Fourteen magnets in a drone's outrunner need a ring round them that holds them and closes their magnetic circuit. The ring spins at 21,500 rpm, outdoors, down to -10 °C.

Heights are from the motor's mounting face. The magnets are 5 mm wide, stand from 7 to 15 and together measure 30.56 mm across their backs; each weighs 0.31 g and drives about 1.07 T through its face. An aluminium hub closes the top: its 31.45 mm spigot (js7) reaches from 13.8, notched up to 15 for the magnets' ends, to a 33 mm rim at 17.5, and the ring must stay on it by grip alone. Motor leads pass beneath, up to 3.3; the fixed sleeve where they leave the windings reaches 15.5 mm from the axis and stands up to 5.6. Keep it light, since it sits at the rotor's edge. 24,000 wanted yearly.

The ring must carry flux, so it is mild steel. Half of each magnet's flux, from 2.5 x 8 = 20 mm², turns into the ring each way.

Behind the magnets I make the wall 1.2 mm: 33 mm outside, 30.6 inside. From 13.7 up the bore opens to 31.4 for the spigot, which leaves 0.8 mm. The whole section is 12.3 mm², so it carries 1.07 x 20 / 12.3 = 1.7 T. With 0.8 mm all the way it would be 2.3 T, well into saturation.

The seat is held to JS7, which gives 0.025 to 0.075 mm of interference on the spigot. The ring ends at 6, 1 mm below the magnets, 2.7 mm above the leads and only 0.4 mm above their sleeve, so it can't reach lower. Away from the press seat, the hoop stress at full speed is about 14 MPa, so flux sets the wall behind the magnets, not strength. It is turned from tube, which wastes little metal, and painted against rust with the bore masked: paint there would upset the press fit and fill the 0.02 mm a side that the magnets' glue needs. Below the seat, that glue is spread over the whole bore to keep rust off.

CAD program (build123d, mm):

```python
"""Rotor ring."""

from build123d import *

BELL_D, RING_ID, RING_Z, RING_TOP = 33, 31.4, 6, 17.5
SPIGOT_H = 2.5
TOOTH_H = 1.2
YOKE_ID, YOKE_TOP = 30.6, RING_TOP - SPIGOT_H - TOOTH_H - 0.1  # under the spigot's seat the ring is 1.2 thick, to carry the magnets' flux


def turned(profile):
    """Revolves the points (diameter, z) into the part that is being built."""
    with BuildSketch(Plane.XZ) as section:
        Polygon(*[(d / 2, z) for d, z in profile], align=None)
    revolve(section.sketch, axis=Axis.Z)


with BuildPart() as part:
    turned([(YOKE_ID, RING_Z), (BELL_D - 0.6, RING_Z), (BELL_D, RING_Z + 0.3), (BELL_D, RING_TOP), (RING_ID, RING_TOP), (RING_ID, YOKE_TOP), (YOKE_ID, YOKE_TOP)])

result = part.part
```
